This is the fixed half of a direct-drive propeller motor on a cargo multirotor. It holds the stator and both shaft bearings. Heights are from the pod face that it stands on.

- Pod: floor 2.5 thick, central hole 25.1, four 4.5 holes for M4x8 screws on a 36 circle at 45 degrees, four air vents of 10 at radius 19.5 on the axes between them. The stator's three phase wires of 3.5 come up through one vent, in a bush that stands 1.5 above the face.
- Bearings: two 6801 (12 x 21 x 5), bonded in. Lower one's bottom face at 3, upper one's top face at 34. A clip and washer on the shaft need room below the lower one.
- Stator: bore 66, core from 12 to 22, windings 4.5 beyond it at each end, bonded on.
- Rotor: magnet ring 98 outside, lower edge at 10; bell from 39 up, with a nose of 14.5 that reaches down to the upper bearing at 34.
- Loads: 93 N thrust, 4 N m peak torque.
- Cooling air must pass from the pod to the windings.
- 480 a year.

Everything that matters is round and concentric, so the base is turned from 6061 from both sides, then milled for air and screws.

A 24 mm tube carries the bearings in 21.02 seats, against a 19 mm bore between them that sets their heights. A 25 mm spigot centres the base in the pod.

The stator sits on a 65.9 mm seat, which leaves a thin glue gap, and on a shoulder at 12. At 4 N m the bond carries 4,000 / 33 = 121 N over about 2,070 mm², or 0.06 MPa, so a seat wall of 1.2 is enough.

Four windows open over the pod's vents. The 8 mm spokes between them carry the M4 threads, 7 deep where the screws reach 5.5. Outside the seat, a spoked ring 1.5 thick guards the windings and stays 3 mm below them. Its twelve posts end 1 mm under the magnet ring. Window corners of 3.2 suit a 6 mm cutter.

The model, in build123d:

```python
"""Motor base. Bearing tube, stator seat and a spoked guard ring."""

import math
from build123d import *

def sin(angle):
    return math.sin(math.radians(angle))


def cos(angle):
    return math.cos(math.radians(angle))


def tan(angle):
    return math.tan(math.radians(angle))


BOND = 0.1  # glue gap on the diameter, between the stator's bore and its seat
LEAD = 0.3
MOTOR_D = 98
MOTOR_PCD, SPIGOT_D, SPIGOT = 36, 25, 1.5  # four M4
FOOT_D, FOOT_H, RIM_T, RIM_TOP, RIM_W = 44, 3, 1.5, 9, 2.5
SPOKES = 12
BASE_WEB_TOP, TUBE_D, TUBE_TOP = 7, 24, 34
BEARING_W = 5
BEARING_Z, BEARING_STEP_D = (3, TUBE_TOP - BEARING_W), 19
BEARING_SEAT_D = 21.02  # H7, for retaining compound
STATOR_BORE = 66
STATOR_Z = 12
STATOR_H = 10
SEAT_WALL, SEAT_SHOULDER = 1.2, 0.8
CUT = Mode.SUBTRACT


def on_circle(diameter, angles):
    return [(diameter / 2 * cos(a), diameter / 2 * sin(a)) for a in angles]


def turned(profile):
    """The half section through (diameter, z) points, for a revolve about z."""
    with BuildSketch(Plane.XZ) as section:
        with BuildLine():
            Polyline(*[(d / 2, z) for d, z in profile], close=True)
        make_face()
    return section.sketch


def sector(inner, outer, count, spoke, radius):
    """The window between two of count spokes, about the x axis."""
    apex = spoke / 2 / sin(180 / count)
    with BuildSketch() as window:
        Polygon((apex, 0), (apex + 2 * outer, -2 * outer * tan(180 / count)), (apex + 2 * outer, 2 * outer * tan(180 / count)), align=None)
        Circle(outer, mode=Mode.INTERSECT)
        if inner:
            Circle(inner, mode=CUT)
        fillet(window.vertices(), radius)
    return window.sketch


BASE_SEAT_D = STATOR_BORE - BOND
BASE_SHOULDER_D = STATOR_BORE + 2 * SEAT_SHOULDER
BASE_OUTSIDE = [(TUBE_D, TUBE_TOP), (TUBE_D, STATOR_Z + STATOR_H), (BASE_SEAT_D - 2 * LEAD, STATOR_Z + STATOR_H), (BASE_SEAT_D, STATOR_Z + STATOR_H - LEAD),
                (BASE_SEAT_D, STATOR_Z),
                (BASE_SHOULDER_D, STATOR_Z), (BASE_SHOULDER_D, RIM_TOP), (MOTOR_D, RIM_TOP), (MOTOR_D, FOOT_H)]
BASE_UNDERSIDE = [(SPIGOT_D - 2 * LEAD, -SPIGOT), (SPIGOT_D, LEAD - SPIGOT), (SPIGOT_D, 0), (FOOT_D, 0), (FOOT_D, FOOT_H), (MOTOR_D, FOOT_H)]
BASE_TOP_BORE = [(BEARING_SEAT_D + 2 * LEAD, TUBE_TOP), (BEARING_SEAT_D, TUBE_TOP - LEAD), (BEARING_SEAT_D, BEARING_Z[1]), (BEARING_STEP_D, BEARING_Z[1]),
                 (BEARING_STEP_D, BEARING_Z[0] + BEARING_W)]
BASE_LOW_BORE = [(BEARING_SEAT_D + 2 * LEAD, -SPIGOT), (BEARING_SEAT_D, LEAD - SPIGOT), (BEARING_SEAT_D, BEARING_Z[0] + BEARING_W),
                 (BEARING_STEP_D, BEARING_Z[0] + BEARING_W)]
MOTOR_SCREWS = on_circle(MOTOR_PCD, range(45, 360, 90))

well = BASE_SEAT_D / 2 - SEAT_WALL
with BuildPart() as base:
    revolve(turned(BASE_OUTSIDE[:-1] + BASE_UNDERSIDE[::-1] + BASE_LOW_BORE[:-1] + BASE_TOP_BORE[::-1]), Axis.Z)
    with BuildSketch(Plane.XY.offset(BASE_WEB_TOP)):  # well between the tube and the seat
        Circle(well)
        Circle(TUBE_D / 2, mode=CUT)
    extrude(amount=TUBE_TOP, mode=CUT)
    with BuildSketch(Plane.XY.offset(FOOT_H + RIM_T)):  # room for the end turns, inside a ring of posts
        Circle(MOTOR_D / 2 + 1)
        Circle(BASE_SHOULDER_D / 2, mode=CUT)
        with PolarLocations(MOTOR_D / 2 - RIM_W / 2 - 0.1, SPOKES, 180 / SPOKES):
            Circle(RIM_W / 2, mode=CUT)
    extrude(amount=RIM_TOP, mode=CUT)
    with BuildSketch():  # vents, and the windows of the guard ring
        with PolarLocations(0, 4):
            add(sector(SPIGOT_D / 2 + 1, well - 0.5, 4, 8, 3.2))
        with PolarLocations(0, SPOKES):
            add(sector(BASE_SHOULDER_D / 2 + 1, MOTOR_D / 2 - RIM_W, SPOKES, 3, 3.2))
    extrude(amount=BASE_WEB_TOP, mode=CUT)
    with Locations(*[(x, y, BASE_WEB_TOP) for x, y in MOTOR_SCREWS]):
        Hole(4 / 2)

result = base.part
```
